- Carries the lower ends of a servo's gear train, with the motor and angle sensor below. 300,000 a year, greased, indoors of the seals.
- Datum: floor of its 36.8 × 16.8 mm pocket, at the centre. A cover clamps it at height 3.3. Screws of 2 mm pass on 35 × 15.
- x 10: ball bearing, 6 mm bore, 2.5 wide, underside at 2.4, up to 280 N sideways. Its outer ring turns with the output gear, whose 12.4 mm hub reaches down to 2.4. Below it, a potentiometer 11 × 10 mm, face at 0, with a 4.2 mm bush 3.5 long and a 3 mm shaft that rises through the bearing to the gear.
- x −1: bush 5 mm across, 1.8 long, top at 1.4, up to 180 N. A 15.6 mm wheel turns round it at 1.45 to 2.15.
- x −9.9: motor face at −1.2, nose 6 × 1.2 mm; its 3.2 mm pinion ends at 2.4 and meshes with that wheel.
- x −10.2: fixed axle 1.5 × 10 mm, foot at 3.6. Its gear has a 7 mm hollow from 2.4 to 6.2.

So many seats on one plate suit a moulding, and glass-filled PA6 keeps it stiff. The plate is 1.2 mm thick, with a 0.85 mm wall round the output half that stiffens it and meets the cover.

The bearing presses on a full-round boss of 6.05 mm, bored about 4.3 mm for the potentiometer's bush. At its root, 280 N × 1.25 mm / 16 mm³ gives 22 MPa. A 13 mm plinth spreads that moment into the plate.

The far axle stands only 0.3 mm off the motor's axis, so a 6.2 mm hood covers the pinion and carries the axle's boss. One side of the hood is open, where the wheel reaches the pinion. The axle is pressed 2.5 mm deep.

Below, a 6.05 mm pilot centres the motor, cross ribs take its face, and a pocket 2.5 mm deep stops the potentiometer from turning. The corners are notched round the screws.

CAD program (build123d, mm):

```python
"""Gear deck. The plate that carries the train.

Heights count from the underside of the servo's bottom cover; the pocket's floor, the brief's height 0, is at z = 25.3.
"""

import math
from build123d import *

LENGTH = 40
WIDTH = 20
WALL = 1.0
DRAFT = 0.6
LEAD_IN = 0.3
SLIP, SNUG = 0.1, 0.025  # play a side at lips and pockets, and at pilots
SLEEVE_TOP = 27.6
LIP_H = 1.0
LIP_TOP = SLEEVE_TOP + LIP_H
SCREW_PITCH_X, SCREW_PITCH_Y = 35, 15
SCREW_HOLE_D = 2.2
OUTPUT_X = 10
CENTRE_X = OUTPUT_X - 11
MOTOR_X = CENTRE_X - 8.9
FAR_X = CENTRE_X - 9.2  # beyond the motor, so that gear 1 drops on past this axle's boss
WHEEL_1 = (0.25, 62, -0.85, 20, 0.05)
EDGE_BREAK = 0.15
CENTRE_AXLE_D, CENTRE_AXLE_L, FAR_AXLE_D, FAR_AXLE_L = 2, 14, 1.5, 10
SLIDING = 0.01
AXLE_PRESS = 0.015
END_FLOAT = 0.2  # of all that turns on one axle
CENTRE_BUSH = (5, CENTRE_AXLE_D + SLIDING)
BUSH_L = 1.8
KNURL_GRIP = 0.05
REBATE_L = 36.8
REBATE_W = 16.8
DECK_TOP, DECK_T, DECK_WALL, DECK_WALL_FROM_X = 26.5, 1.2, 0.85, 2.5
DECK_LOW = DECK_TOP - DECK_T
PAD_TOP = DECK_TOP + 0.2  # the face of the deck's bush, on which gear 1 runs
PLINTH_D, PLINTH_H = 13, 0.8
HOOD_D, HOOD_ROOM_D, HOOD_ROOM_Z, HOOD_TOP = 6.2, 4.2, 28, 29.3
AXLE_BOSS_D, RIB_T = 3.5, 0.9
GEAR_2_Z = 27.7
HAT_H = 5.7
HAT_WEB = 1.9
PINION_2_Z = GEAR_2_Z + HAT_H - HAT_WEB
FAR_BOSS_TOP = PINION_2_Z - END_FLOAT / 2
AXLE_TOP = PAD_TOP - BUSH_L + CENTRE_AXLE_L
BEARING_BORE = 6
BEARING_W = 2.5
BOSS_PRESS = 0.05
INNER_SHOULDER_D = 6.6
OUTPUT_Z = 27.7
MOTOR_D = 16
MOTOR_TOP = 24.1
MOTOR_NOSE_D = 6
POT_L = 11
POT_W = 10
POT_BUSH_D = 4.2
POT_POCKET_H = 2.5
DECK_BOSS_TOP = OUTPUT_Z + BEARING_W - 0.1
HOOD_ROOM = [(0, MOTOR_TOP), (MOTOR_NOSE_D + 2 * LEAD_IN, MOTOR_TOP), (MOTOR_NOSE_D + 2 * SNUG, MOTOR_TOP + LEAD_IN), (MOTOR_NOSE_D + 2 * SNUG, DECK_LOW + 0.2),
             (HOOD_ROOM_D, DECK_LOW + 0.2), (HOOD_ROOM_D - 0.2, HOOD_ROOM_Z), (0, HOOD_ROOM_Z)]
POT_BORE = [(0, DECK_LOW), (POT_BUSH_D + 2 * LEAD_IN, DECK_LOW), (POT_BUSH_D + SLIP * 1.5, DECK_LOW + LEAD_IN), (POT_BUSH_D + 2 * SNUG, DECK_BOSS_TOP), (0, DECK_BOSS_TOP)]
SLEEVE_WALL = 1.85


def tip_d(gear):
    module, teeth, shift = gear[:3]
    return module * (teeth + 2 + 2 * shift)


def section(points, x=0):
    """Half a round body as (diameter, z) corners, about an upright axis at x."""
    return Face(Wire.make_polygon([(x + d / 2, 0, z) for d, z in points]))


def upright(x):
    return Axis((x, 0, 0), (0, 0, 1))


def level(z):
    return Plane.XY.offset(z)


def corner_blocks(z, reach):
    """Four blocks that fill the corners of the case, rounded about the screws."""
    with BuildSketch(level(z)) as blocks:
        with GridLocations(SCREW_PITCH_X + 4, SCREW_PITCH_Y + 4, 2, 2):
            RectangleRounded(4 + 2 * reach, 4 + 2 * reach, reach)
    return blocks.sketch


def bush_seat(bush, x, mouth, floor):
    """The blind seat of a knurled bush, from its mouth to its floor."""
    d, lead = bush[0] - KNURL_GRIP, math.copysign(EDGE_BREAK, floor - mouth)
    return section([(0, mouth), (d + 2 * EDGE_BREAK, mouth), (d, mouth + lead), (d, floor), (0, floor)], x)


length, width, notch_r = REBATE_L - 2 * SLIP, REBATE_W - 2 * SLIP, SCREW_HOLE_D / 2
with BuildPart() as raised:
    # Hood over the motor pinion, with the far axle's boss
    for diameter, top in ((HOOD_D, HOOD_TOP), (AXLE_BOSS_D, FAR_BOSS_TOP)):
        with BuildSketch(level(DECK_TOP)):
            with Locations((FAR_X, 0)):
                Circle(diameter / 2)
        extrude(amount=top - DECK_TOP, taper=DRAFT)
    # Shoulder of the lower bearing, on a plinth that takes the bending moment
    for diameter, top in ((PLINTH_D, DECK_TOP + PLINTH_H), (INNER_SHOULDER_D, OUTPUT_Z)):
        with BuildSketch(level(DECK_TOP)):
            with Locations((OUTPUT_X, 0)):
                Circle(diameter / 2)
        extrude(amount=top - DECK_TOP)
    # Gear 1 comes down between them
    with BuildSketch(level(DECK_TOP)):
        with Locations((CENTRE_X, 0)):
            Circle(tip_d(WHEEL_1) / 2 + SLIP)
    extrude(amount=FAR_BOSS_TOP - DECK_TOP, taper=-DRAFT, mode=Mode.SUBTRACT)
with BuildPart() as deck:
    with BuildSketch(level(DECK_LOW)):
        Rectangle(length, width)
    extrude(amount=LIP_TOP - DECK_LOW)
    chamfer(deck.edges().group_by(Axis.Z)[0], LEAD_IN)
    # Its corners are notched for the screws; a wall stays round each notch for the cover to bear on, and stiffens the output end
    extrude(corner_blocks(DECK_LOW, notch_r), amount=LIP_TOP - DECK_LOW, mode=Mode.SUBTRACT)
    with BuildSketch(level(DECK_TOP)):
        Rectangle(length - 2 * DECK_WALL, width - 2 * DECK_WALL)
        with Locations((DECK_WALL_FROM_X, 0)):
            Rectangle(LENGTH, WIDTH, align=(Align.MAX, Align.CENTER))
        add(corner_blocks(0, notch_r + DECK_WALL), mode=Mode.SUBTRACT)
    extrude(amount=LIP_TOP - DECK_TOP, mode=Mode.SUBTRACT)
    add(raised.part)
    boss_d = BEARING_BORE + BOSS_PRESS
    revolve(section([(0, OUTPUT_Z), (boss_d, OUTPUT_Z), (boss_d, DECK_BOSS_TOP - LEAD_IN), (boss_d - 2 * LEAD_IN, DECK_BOSS_TOP), (0, DECK_BOSS_TOP)], OUTPUT_X), upright(OUTPUT_X))
    # Below: the motor's pilot and the ribs that it bears on, and the boss of the centre bush
    with BuildSketch(level(DECK_LOW)):
        with Locations((MOTOR_X, 0)):
            Circle(MOTOR_NOSE_D / 2 + WALL + 0.1)
            for angle in (0, 90):
                Rectangle(MOTOR_D - WALL, RIB_T, angle)
        with Locations((CENTRE_X, 0)):
            Circle(CENTRE_BUSH[0] / 2 + WALL)
            Rectangle(OUTPUT_X - CENTRE_X - POT_L / 2 - WALL / 2, 3 * RIB_T, align=(Align.MIN, Align.CENTER))
    extrude(amount=MOTOR_TOP - DECK_LOW)
    # The potentiometer's pocket, with a rib to each side
    with BuildSketch(level(DECK_LOW)):
        with Locations((OUTPUT_X, 0)):
            RectangleRounded(POT_L + 2 * (WALL + SLIP), POT_W + 2 * (WALL + SLIP), WALL)
            Rectangle(WALL, WIDTH - 2 * (SLEEVE_WALL + LEAD_IN))
            Rectangle(POT_L + 2 * SLIP, POT_W + 2 * SLIP, mode=Mode.SUBTRACT)
    extrude(amount=-POT_POCKET_H)
    chamfer(deck.faces().sort_by(Axis.Z)[0].inner_wires()[0].edges(), LEAD_IN)
    # Holes
    revolve(section(HOOD_ROOM, MOTOR_X), upright(MOTOR_X), mode=Mode.SUBTRACT)
    revolve(section(POT_BORE, OUTPUT_X), upright(OUTPUT_X), mode=Mode.SUBTRACT)
    revolve(bush_seat(CENTRE_BUSH, CENTRE_X, DECK_TOP, PAD_TOP - BUSH_L), upright(CENTRE_X), mode=Mode.SUBTRACT)
    with Locations((FAR_X, 0, FAR_BOSS_TOP)):
        CounterSinkHole((FAR_AXLE_D - AXLE_PRESS) / 2, FAR_AXLE_D / 2 + EDGE_BREAK, FAR_BOSS_TOP - AXLE_TOP + FAR_AXLE_L, 90)

result = deck.part
```
